On a pipette, a thumb pad at the top pushes a sleeve at the bottom, which sheds the used tip. This rod links them past the counter. Datum: main axis, heights from the handle's foot, x forward, y left; mm.

- Lower end: (11, 0), on a post at 6.7. The sleeve's spring arms leave a pocket 3.8 wide and 1 high, narrowing to 2.6 above.
- Upper end: (13.3, −3), at 102, in a seat 3.7 wide and 1.1 high, open to a narrower slot below.
- Both ends must carry push and pull.
- It passes a floor hole, 3.84 across, at (11, 0), heights 10.5–12.5.
- Figure wheels, radius 6.5 about (12, 0), fill heights 58–78. The way past is at (7.35, −6.6).
- At rest, a part of the rod must meet a sloped stop under a deck at 54.5.
- Load 25 N; travel 8 down. Steam.
- 50,000 a year.

Two ends that do not line up and a counter between them call for a cranked rod. One piece of stainless 304 wire, cranked twice and headed at both ends, does it with no joints.

The wire is 2.5 mm thick. Beside the wheels, that leaves 0.3 mm. The offset from the lower end is 7.5 mm, so 25 N bends the rod with 188 N·mm. Over a section modulus of 1.53 mm³ that is about 120 MPa. A 2 mm wire would see twice as much.

The lower crank lies between heights 47.5 and 52, just under the deck, and its slope is what meets the stop. The upper crank lies between 87 and 94.5, above the wheels. The bends have a 3 mm radius to the wire's centre.

The heads are 3.6 mm across and 1 mm high, so they fit both seats and still pass the 3.84 mm floor hole. A 0.3 mm chamfer on their outer ends spreads the arms when they snap in.

The part in OpenSCAD (millimetres):

```openscad
// Ejector rod.

$fn = 96;

EJECTOR_D = 2.5;
EJECTOR_BEND_R = 3;
EJECTOR_LOW = 6.7;
EJECTOR_TOP = 102;
BARB_D = 3.6;
BARB_L = 1;
BARB_CHAMFER = 0.3;
ROD_FOOT = [11, 0];
ROD_SIDE = [7.35, -6.6];
ROD_HEAD = [13.3, -3];
EJECTOR_PATH = [
    [ROD_FOOT[0], ROD_FOOT[1], EJECTOR_LOW],
    [ROD_FOOT[0], ROD_FOOT[1], 47.5],
    [ROD_SIDE[0], ROD_SIDE[1], 52],
    [ROD_SIDE[0], ROD_SIDE[1], 87],
    [ROD_HEAD[0], ROD_HEAD[1], 94.5],
    [ROD_HEAD[0], ROD_HEAD[1], EJECTOR_TOP]
];
eps = 0.01;

// angle of the slanted run a-b from the vertical, and the length its bends take off each leg
function lean(a, b) = acos((b[2] - a[2]) / norm(b - a));
function setback(a, b) = EJECTOR_BEND_R * tan(lean(a, b) / 2);

// upright run above p, between two heights
module upright(p, low, high) {
    translate([p[0], p[1], low])
        cylinder(d = EJECTOR_D, h = high - low);
}

// bend from +z towards +x, with its corner at the origin
module bend(angle, cut) {
    translate([EJECTOR_BEND_R, 0, -cut])
        rotate([90, 0, 180])
            rotate_extrude(angle = angle)
                translate([EJECTOR_BEND_R, 0])
                    circle(d = EJECTOR_D);
}

// slanted run from a up to b, with the bends at both ends
module offset_run(a, b) {
    angle = lean(a, b);
    cut = setback(a, b);
    length = norm(b - a);
    translate(a)
        rotate([0, 0, atan2(b[1] - a[1], b[0] - a[0])]) {
            bend(angle, cut);
            rotate([0, angle, 0]) {
                translate([0, 0, cut - eps])
                    cylinder(d = EJECTOR_D, h = length - 2 * cut + 2 * eps);
                translate([0, 0, length])
                    rotate([0, 180 - angle, 0])
                        bend(angle, cut);
            }
        }
}

// barb with its chamfered end at z = 0
module barb() {
    rotate_extrude()
        polygon([
            [0, 0],
            [BARB_D / 2 - BARB_CHAMFER, 0],
            [BARB_D / 2, BARB_CHAMFER],
            [BARB_D / 2, BARB_L],
            [0, BARB_L]
        ]);
}

module rod() {
    P = EJECTOR_PATH;
    low_cut = setback(P[1], P[2]);
    high_cut = setback(P[3], P[4]);

    upright(ROD_FOOT, EJECTOR_LOW + BARB_L / 2, P[1][2] - low_cut + eps);
    offset_run(P[1], P[2]);
    upright(ROD_SIDE, P[2][2] + low_cut - eps, P[3][2] - high_cut + eps);
    offset_run(P[3], P[4]);
    upright(ROD_HEAD, P[4][2] + high_cut - eps, EJECTOR_TOP - BARB_L / 2);

    translate(P[0])
        barb();
    translate(P[5])
        mirror([0, 0, 1])
            barb();
}

union() {
    rod();
}
```
